Design the lever that turns a push on the wrapper's bumper hoop into a switch signal. It is fixed to a steel post that carries the hoop's end and turns on an upright axis.

From that axis, x runs back along the hoop's tail and y outward. The post fills x -10 to 10 and y -10 to 20. A safety switch stands at x = 48 with an 8 mm plunger, whose tip is at y = -22 at rest; it opens after 2 mm and bottoms after 6. A flat stop at y = -30, from x = 66 to 96, must end the swing at 5° inward. A spring pushes outward with 8 N at x = 81, at the plunger's height. At rest the lever must lean on a steel wall that passes 15 mm outside the axis and diverges from x by 6°; it runs from x = 22 to 102.

We build 600 a year. It sits low down, in dust.

Three contacts in one plane suggest a flat profile, so the lever is laser-cut from 10 mm S235, tumbled, welded to the post and zinc plated with it. Ten millimetres cover the 8 mm plunger.

The straight inner edge lies at y = -22, just touching the plunger, and runs to x = 96. At 5° it has pressed the plunger by 48 tan 5°, about 4.2 mm: past the 2 mm where the switch opens and short of the 6 mm where it bottoms. The tip's 3 mm corner then lands on the stop.

The bar is 22 mm wide. Near its end a heel, 16 mm wide, reaches out to y = 24.3 and rests on the wall. It is fully rounded at 8 mm radius, so it touches cleanly although the wall stands 6° off. At the other end a step fits round the post's inner and rear faces, which locates the lever and gives two weld lines.

CAD program (CadQuery, mm):

```python
"""Bumper lever. At rest its heel lies on the steel wall outside it. When the hoop is pushed in, its edge forces the switch open, and ends on the stop.."""

import math
import cadquery as cq


def sin(angle):
    return math.sin(math.radians(angle))


def cos(angle):
    return math.cos(math.radians(angle))


HALF_W = 336
GUARD_T = 6
BAND_FLARE = 6
PIVOT_Y = 311
POST_W = 20
POST_IN = 10
BRACKET_T = 4
LEVER_L = 96
LEVER_EDGE = -22
LEVER_T = 10
LEVER_R = 3
HEEL_R = 8

heel = (HALF_W - GUARD_T - BRACKET_T - HEEL_R - PIVOT_Y + (LEVER_L - HEEL_R) * sin(BAND_FLARE)) / cos(BAND_FLARE) + HEEL_R
nose, post = 3 - POST_W / 2, POST_W / 2

result = (
    cq.Workplane("XY")
    .workplane(offset=-LEVER_T / 2)
    .moveTo(nose, -POST_IN)
    .lineTo(nose, LEVER_EDGE + LEVER_R)
    .tangentArcPoint((nose + LEVER_R, LEVER_EDGE), relative=False)
    .lineTo(LEVER_L - LEVER_R, LEVER_EDGE)
    .tangentArcPoint((LEVER_L, LEVER_EDGE + LEVER_R), relative=False)
    .lineTo(LEVER_L, heel - HEEL_R)
    .threePointArc((LEVER_L - HEEL_R, heel), (LEVER_L - 2 * HEEL_R, heel - HEEL_R))
    .lineTo(LEVER_L - 2 * HEEL_R, HEEL_R)
    .tangentArcPoint((LEVER_L - 3 * HEEL_R, 0), relative=False)
    .lineTo(post, 0)
    .lineTo(post, -POST_IN)
    .close()
    .extrude(LEVER_T)
)
```
